At the very end of a robot arm, this ring clamps the last reducer into the wrist and closes the joint round the turning tool flange. From the wrist's front face, the reducer's flange (56 mm across, 4 mm thick) ends 2 mm deep in a 56 mm bore, and the reducer's 39 mm body stands 9 mm out. The tool flange, 40 mm in diameter, turns from 9.5 mm outward, and its last 6 mm, up to 24 mm, must stay free for tools. Six M3 screws on a 48 mm circle run through ring and reducer into the wrist. A 0.5 mm rubber gasket, squeezed to 0.4 mm, seals the 65 mm face. At the joint's zero the tool flange's pin hole stands in line with one of the screws, and a notch diametrically opposite must mark that. The reducer delivers up to 8.3 N m with a 3 kg tool. Hosing and stray balls will hit it. 400 a year.

Everything here is concentric, so the ring is turned from 6061, then drilled and painted. Spigot, bore, screw holes and notch are masked: 0.05 mm of paint would make the spigot 56.04 mm, too big for the wrist, and the notch 3.9 mm, too narrow for its 4 mm gauge pin.

A 55.94 mm spigot enters the wrist's bore and presses on the reducer's flange, while a 67 mm collar covers the gasket with 1 mm of overhang. The spigot is 2.4 mm long, so when it bottoms on the reducer the gasket is at 0.4 mm.

The bore is 40.4 mm. That leaves 0.2 mm round the tool flange, which keeps out coarse grit, and 0.7 mm round the reducer. Water gets through; the reducer's lip seal, liquid gasket on its flange and thread locker on the screws keep it out of the wrist. The ring ends 18 mm in front of the wrist, which keeps the flange's last 6 mm free.

The screw heads are sunk 10 mm deep in 6 mm counterbores, over 10 mm of solid metal. On a 48 mm circle these leave walls of only 0.8 mm at the bore; they carry no load. Outside, the ring steps down to 56 mm at its end. A notch for a 4 mm gauge pin is milled in the collar.

The model, in build123d:

```python
"""Nose. z points outward from the wrist's centre; the wrist's front face is at z = 55."""

import math
from collections import namedtuple
from build123d import *

FLANGE_X = 79
GASKET_GAP = 0.4
NOTCH = (4, 6, 1.2)  # width, length and depth of the notch that marks the joint's zero
LEAD = 0.5  # lead-in chamfers
CORD_GROOVE = (0.8, 1.4)
PITCH = {2: 0.4, 2.5: 0.45, 3: 0.5, 4: 0.7, 5: 0.8, 6: 1, 8: 1, 10: 1, 12: 1, 20: 1.5}
CLEAR = {2.5: 2.9, 3: 3.4, 4: 4.5, 5: 5.5, 6: 6.6, 8: 9}
Unit = namedtuple("Unit", "od flange pcd n m start body top out_z out_d out_pcd out_n out_m thread wave_d wave bore hold pin")
UNIT_11 = Unit(56, 4, 48, 6, 3, 45, 39, 15, 18, 24, 14, 4, 3, 5.5, 27, 8, 6, 2.5, (8, 0))
NOSE_X = 55
NOSE_D = 67
J6_SEAT = 49
TOOL_D = 40
TOOL_PROUD = 6
SIDES = {"+X": (1, 0, 0), "-X": (-1, 0, 0), "+Y": (0, 1, 0), "-Y": (0, -1, 0), "+Z": (0, 0, 1), "-Z": (0, 0, -1)}


def point(axis, at, level):
    """The point at `level` on an axis; `at` holds its other two coordinates, in order."""
    return Vector({"X": (level, *at), "Y": (at[0], level, at[1]), "Z": (*at, level)}[axis[-1]])


def on(side, at, level):
    """A place whose z looks to `side`."""
    return Plane(point(side, at, level), x_dir=point(side, (1, 0), 0), z_dir=SIDES[side]).location


def sign(side):
    return 1 if side[0] == "+" else -1


def arc(centre, r, *angles):
    return [(centre[0] + r * math.cos(math.radians(a)), centre[1] + r * math.sin(math.radians(a))) for a in angles]


def ring(pcd, count, centre=(0, 0), start=0):
    return arc(centre, pcd / 2, *(start + 360 * k / count for k in range(count)))


def grid(size, centre=(0, 0)):
    return [(centre[0] + i * size[0] / 2, centre[1] + j * size[1] / 2) for i, j in ((1, 1), (-1, 1), (-1, -1), (1, -1))]


def rounded(points, r=0):
    """A flat outline through the corners, rounded by r."""
    face = Face(Wire.make_polygon([(*p, 0) for p in points]))
    return face.fillet_2d(r, face.vertices()) if r else face


def pad(size, centre=(0, 0), r=0):
    return rounded(grid(size, centre), r)


def pear(r1, r2, c):
    """The outline round a circle at the origin and one at x = c."""
    a = math.asin((r1 - r2) / c)
    p, q = (r1 * math.sin(a), r1 * math.cos(a)), (c + r2 * math.sin(a), r2 * math.cos(a))
    return Face(Wire([Edge.make_line(p, q), Edge.make_three_point_arc(q, (c + r2, 0), (q[0], -q[1])), Edge.make_line((q[0], -q[1]), (p[0], -p[1])),
                      Edge.make_three_point_arc((p[0], -p[1]), (-r1, 0), p)]))


def laid(face, axis, level):
    """A flat outline, stood square to an axis at `level`."""
    return {"X": Plane.YZ.offset(level), "Y": Plane.XZ.offset(-level), "Z": Plane.XY.offset(level)}[axis[-1]].location * face


def prism(face, axis, a, b):
    return Solid.extrude(laid(face, axis, a), point(axis, (0, 0), b - a))


def turned(profile):
    """The solid of a (radius, z) outline about z."""
    return Solid.revolve(Plane.XZ.location * rounded(profile), 360, Axis.Z)


Flat = namedtuple("Flat", "name side top floor outline", defaults=[None])
Seat = namedtuple("Seat", "name side top floor d at fit mouth island", defaults=[(0, 0), False, None, 0])
Holes = namedtuple("Holes", "name side top kind d depth spots through jig", defaults=[False, False])


def tap_drill_depth(holes):
    return holes.depth + (0.5 if holes.through else 3 * PITCH[holes.d])


def cutters(feature):
    """The solids that a machined feature takes away."""
    f, axis, s = feature, feature.side[1], sign(feature.side)
    if isinstance(f, Flat):
        return [prism(f.outline or pad((800, 800)), axis, f.floor, f.top + s)]
    if isinstance(f, Seat):
        r, deep = f.d / 2, abs(f.top - f.floor) + 1
        lead = [(r, abs(f.mouth - f.floor) - LEAD), (r + LEAD, abs(f.mouth - f.floor)), (r + LEAD, deep)] if f.mouth is not None else [(r, deep)]
        return [on(f.side, f.at, f.floor) * turned([(f.island / 2, 0), (r, 0), *lead, (f.island / 2, deep)])]
    r, tip = f.d / 2, math.tan(math.radians(20))
    if f.kind == "tap":
        core, deep = (f.d - PITCH[f.d]) / 2, tap_drill_depth(f)
        end = [(r, -deep), (0, -deep)] if f.through else [(r, -f.depth), (core, -f.depth), (core, -deep), (0, -deep - core * tip)]
    elif f.kind == "countersink":
        end = [(r, 0), (0, -r)]
    else:
        end = [(r, -f.depth), (0, -f.depth - (0 if f.through or f.kind in ("counterbore", "gap") else r * tip))]
    tool = turned([(0, 0.2), (r, 0.2), *end])
    return [on(f.side, at, f.top) * tool for at in f.spots]


def machine(features):
    """Cuts the features into the part that is being built."""
    for stage in (Flat, Seat, Holes):
        if tools := [tool for f in features if isinstance(f, stage) for tool in cutters(f)]:
            add(tools, mode=Mode.SUBTRACT, clean=False)


def zero_notch(side, top, centre, r, angle, length=NOTCH[1]):
    """A notch in a joint's rim of radius r, for the gauge pin that finds the axis' zero."""
    half = NOTCH[0] / 2
    return Flat("zero notch", side, top, top - sign(side) * length, Pos(*centre) * Rot(0, 0, angle) * Pos(r - NOTCH[2] + half, 0) * pear(half, half, 6))


Round = namedtuple("Round", "outside bore groove", defaults=[None])
J6_SCREWS = ring(UNIT_11.pcd, UNIT_11.n, start=30)
NOSE_END, NOSE_SEAT, NOSE_BACK = FLANGE_X - TOOL_PROUD, 63, J6_SEAT + UNIT_11.flange
NOSE = Round([(UNIT_11.od / 2 - LEAD, NOSE_BACK), (UNIT_11.od / 2 - 0.03, NOSE_BACK + LEAD), (UNIT_11.od / 2 - 0.03, NOSE_X + GASKET_GAP), (NOSE_D / 2, NOSE_X + GASKET_GAP), (NOSE_D / 2, 64.5), (NOSE_D / 2 - 2, 67),
              (29, 67.5), (28.5, NOSE_END - 1), (27.8, NOSE_END)], [(TOOL_D / 2 + 0.2, NOSE_BACK), (TOOL_D / 2 + 0.2, NOSE_END)])
NOSE_CUTS = [Holes("screws", "+Z", NOSE_END, "drill", CLEAR[3], NOSE_END - NOSE_BACK, J6_SCREWS, True), Holes("screw heads", "+Z", NOSE_END, "counterbore", 6, NOSE_END - NOSE_SEAT, J6_SCREWS),
             zero_notch("+Z", NOSE_END - 5, (0, 0), NOSE_D / 2, 270, NOTCH[1] + 2)]
shape = NOSE
features = NOSE_CUTS

low, high = shape.outside[0][1], shape.outside[-1][1]
with BuildPart() as piece:
    bore = shape.bore or [(0, high)]
    add(turned([*shape.outside, *bore[::-1], *[(0, low)] * (bore[0][0] == 0)]))
    if shape.groove:
        (r, z), (deep, wide) = shape.groove, CORD_GROOVE
        add(turned(grid((2 * deep, wide), (r, z))), mode=Mode.SUBTRACT)
    machine(features)

result = piece.part
```
